Lower half of a two-stage gearbox case, split at shaft height. Datum: main shaft's axis, y up, z toward the rotor.

- Shafts: x 0, 218, 391.75. Wheel tip radii 178, 151, 28; gears lie within z −91 to 90.
- Bearing seats, |z| 94 to 160: front 180, 110, 80; rear 165, 110, 90.
- Front covers: ribs need grooves 11 over the seat, z 145 to 153.
- Rear covers: M10, six on 192 (from 30°), four on 134 and 114 (from 45°), 28 deep.
- Upper half: M16 x 90 through 60 mm, at x −125, 125, 318, 464, z ±134; 8 mm dowels at x −210, z −60 and x 472, z 60.
- Bearers: y −250, M20 at x −188, 434, z ±134.
- End wall: M20 sight glass y −30, M20 drain y −195, M18 sensor y −160, z −55.

Holds 18 litres at 80 °C. Loads: 8.2 kNm, 10 kN thrust. 12 a year.

The case is sump, bearing housing and foot in one, so I cast it in GJL-300, which is stiff and damps gear noise. It is stress-relieved before milling. The bearing seats are bored with both halves bolted together, so that they come out round.

Walls are 12 mm, with 5 mm fillets inside, thickening into bosses that reach z ±160. The room is 188 mm wide, which leaves 3 mm beside the gears. The floor lies at y −215, which gives the oil its depth.

Bolting blocks 60 mm high stand beside the bearings and take M16 threads 40 mm deep; the bolts use 30 mm. Between them an 18 mm flange closes the joint. Three ribs on each side, 12 mm thick, carry load from the bosses to the floor. Feet 90 mm wide and 28 mm thick run across the full width.

The sight glass gets a longer boss, to x −226, so that its hexagon clears the joint flange. The other two end at −204.

The model, in CadQuery:

```python
"""Lower case."""

import cadquery as cq

CAST_FILLET = 5
CLEAR = {6: 6.6, 8: 9, 10: 11, 12: 13.5, 16: 18, 20: 22, 24: 28}
BEARINGS = {  # ISO 15: bore, outside, width, where the rings part, grams
    "23024": (120, 180, 46, 163, 4200),
    "23120": (100, 165, 52, 142, 4550),
    "22310": (50, 110, 40, 92, 1900),
    "22308": (40, 90, 33, 74, 1050),
    "22208": (40, 80, 23, 65, 520),
    "32020": (100, 150, 32, 124, 1900),
    "32016": (80, 125, 29, 106, 1300),
    "31305 DF": (25, 62, 36.5, 44, 550),
    "6312": (60, 130, 31, 82.4, 1700),
    "6310": (50, 110, 27, 69.2, 1050),
}
SHAFT_H = 250  # IEC 60072 frame 250
SLOW_MODULE = 4
SLOW_TEETH = (87, 22)
FAST_MODULE = 2.5
FAST_TEETH = (119, 20)
MID_X = SLOW_MODULE * sum(SLOW_TEETH) / 2
FAST_X = MID_X + FAST_MODULE * sum(FAST_TEETH) / 2
CASE_IN, CASE_OUT, CASE_WALL, CASE_BLOCK = 94, 160, 12, 60  # half widths inside and over the bosses; wall; height of the bolting blocks
CASE_ROOM = ((0, 186), (MID_X, 160), (FAST_X, 55))  # x and radius round each shaft
CASE_ENDS, SUMP_Z = (-223, 486), -215
CASE_BOLTS, CASE_BOLT_Z, CASE_BOLT_DEPTH, COVER_SCREW_DEPTH = (-125, 125, 318, 464), 134, 40, 28
CASE_FLANGE_T, CASE_DOWELS, DOWEL = 18, ((-210, 60), (472, -60)), (8, 30)
CASE_FEET, CASE_FOOT_W, CASE_FOOT_T = (-188, 434), 90, 28
COVER_RIB = (145, 153, 5)
COVERS = {"main": (218, 192, 6), "middle": (156, 134, 4), "fast": (136, 114, 4)}  # rear covers: outside, bolt circle, screws
MAIN_BOSS_D, BOSS_PAD, SIGHT_PAD = 230, 204, 226
SIGHT_Y, DRAIN_Y = -30, -195  # 18 litres reach the glass; both wheels and the lowest rollers of all six bearings dip
SENSOR_D = 18
OIL_SENSOR_AT = (-160, -55)


def boss(points, d, span, plane="XY"):
    """Cylinders at points of a plane, between two heights over it."""
    return (
        cq.Workplane(plane)
        .workplane(offset=min(span))
        .pushPoints(points)
        .circle(d / 2)
        .extrude(abs(span[1] - span[0]))
    )


SHAFTS = {"main": (0, "23024", "23120"), "middle": (MID_X, "22310", "22310"), "fast": (FAST_X, "22208", "22308")}  # x, front and rear bearing
CASE_BOLT_POINTS = [(x, side * CASE_BOLT_Z) for x in CASE_BOLTS for side in (-1, 1)]
CASE_FOOT_POINTS = [(x, side * CASE_BOLT_Z) for x in CASE_FEET for side in (-1, 1)]
PLAN = cq.Plane((0, 0, 0), (1, 0, 0), (0, 1, 0))  # seen from above, for pieces whose y is up
PLUG_D = 20  # M20 x 1.5 for breather, sight glass and drain


def block(x, y, z):
    """A box between two values on each axis."""
    return cq.Workplane("XY", origin=(min(x), min(y), min(z))).box(
        abs(x[1] - x[0]), abs(y[1] - y[0]), abs(z[1] - z[0]), centered=False
    )


def case_body(grow):
    """The room round the wheels, or with grow the wall's outside, rounded where it meets the side walls."""
    (_, big), _, (end_x, small) = CASE_ROOM
    half = CASE_IN + grow
    return (
        block((-big - grow, end_x + small + grow), (SUMP_Z - grow, 0), (-half, half))
        .edges("|Z and <Y")
        .fillet(8 + grow)
        .faces("|Z")
        .edges("not >Y")
        .fillet(CAST_FILLET + grow)
    )


def cast_pad(x, y, z):
    """A flange, block or foot between two values on each axis, with its upright corners rounded."""
    return block(x, y, z).edges("|Y").fillet(2 * CAST_FILLET)


# Walls, joint flange, bolting blocks and bearing bosses, below y = 0
case = case_body(CASE_WALL).union(
    cast_pad(CASE_ENDS, (-CASE_FLANGE_T, 0), (-CASE_IN - 30, CASE_IN + 30))
)
for face in (-1, 1):
    span = (face * CASE_IN, face * CASE_OUT)
    case = case.union(cast_pad((CASE_BOLTS[0] - 22, CASE_ENDS[1]), (-CASE_BLOCK, 0), span))
    for shaft, (x, *_) in SHAFTS.items():
        case = case.union(boss([(x, 0)], MAIN_BOSS_D if shaft == "main" else COVERS[shaft][0], span))
case = case.cut(block((-600, 600), (0, 200), (-200, 200)))

# Feet, ribs and the bosses of sight glass, drain and oil sensor
for x in CASE_FEET:
    case = case.union(
        cast_pad((x - CASE_FOOT_W / 2, x + CASE_FOOT_W / 2), (-SHAFT_H, CASE_FOOT_T - SHAFT_H), (-CASE_OUT, CASE_OUT))
    )
rib = [(-CASE_BLOCK, -CASE_OUT + 8), (-CASE_BLOCK, CASE_OUT - 8), (SUMP_Z, CASE_IN + 20), (SUMP_Z, -CASE_IN - 20)]
for x in (-60, 60, MID_X):
    case = case.union(cq.Workplane("YZ", origin=(x - 6, 0, 0)).polyline(rib).close().extrude(12))
case = (
    case.union(boss([(DRAIN_Y, 0), OIL_SENSOR_AT], 40, (-BOSS_PAD, -CASE_ROOM[0][1]), "YZ"))
    .union(boss([(SIGHT_Y, 0)], 40, (-SIGHT_PAD, -CASE_ROOM[0][1]), "YZ"))
    .cut(case_body(0))
)

# The bearing seats, the grooves of the front covers, the tapped holes of the rear ones, and the dowel holes
for shaft, (x, front, rear) in SHAFTS.items():
    _, pcd, count = COVERS[shaft]
    screws = (
        cq.Workplane("XY", origin=(x, 0, -CASE_OUT))
        .polarArray(pcd / 2, 180 / count, 360, count)
        .circle(5)
        .extrude(COVER_SCREW_DEPTH)
    )
    case = (
        case.cut(boss([(x, 0)], BEARINGS[front][1], (CASE_IN, CASE_OUT)))
        .cut(boss([(x, 0)], BEARINGS[front][1] + 2 * COVER_RIB[2] + 1, COVER_RIB[:2]))
        .cut(boss([(x, 0)], BEARINGS[rear][1], (-CASE_OUT, -CASE_IN)))
        .cut(screws)
    )
case = case.cut(boss(CASE_DOWELS, DOWEL[0], (-CASE_FLANGE_T, CASE_FLANGE_T), PLAN))

# Sight glass, drain, oil sensor, case bolts and foot bolts
case = (
    case.cut(boss([(SIGHT_Y, 0), (DRAIN_Y, 0)], PLUG_D, (-SIGHT_PAD, -CASE_ROOM[0][1]), "YZ"))
    .cut(boss([OIL_SENSOR_AT], SENSOR_D, (-BOSS_PAD, -CASE_ROOM[0][1]), "YZ"))
    .cut(boss(CASE_BOLT_POINTS, 16, (-CASE_BOLT_DEPTH, 0), PLAN))
    .cut(boss(CASE_FOOT_POINTS, CLEAR[20], (-SHAFT_H, CASE_FOOT_T - SHAFT_H), PLAN))
)

result = case
```
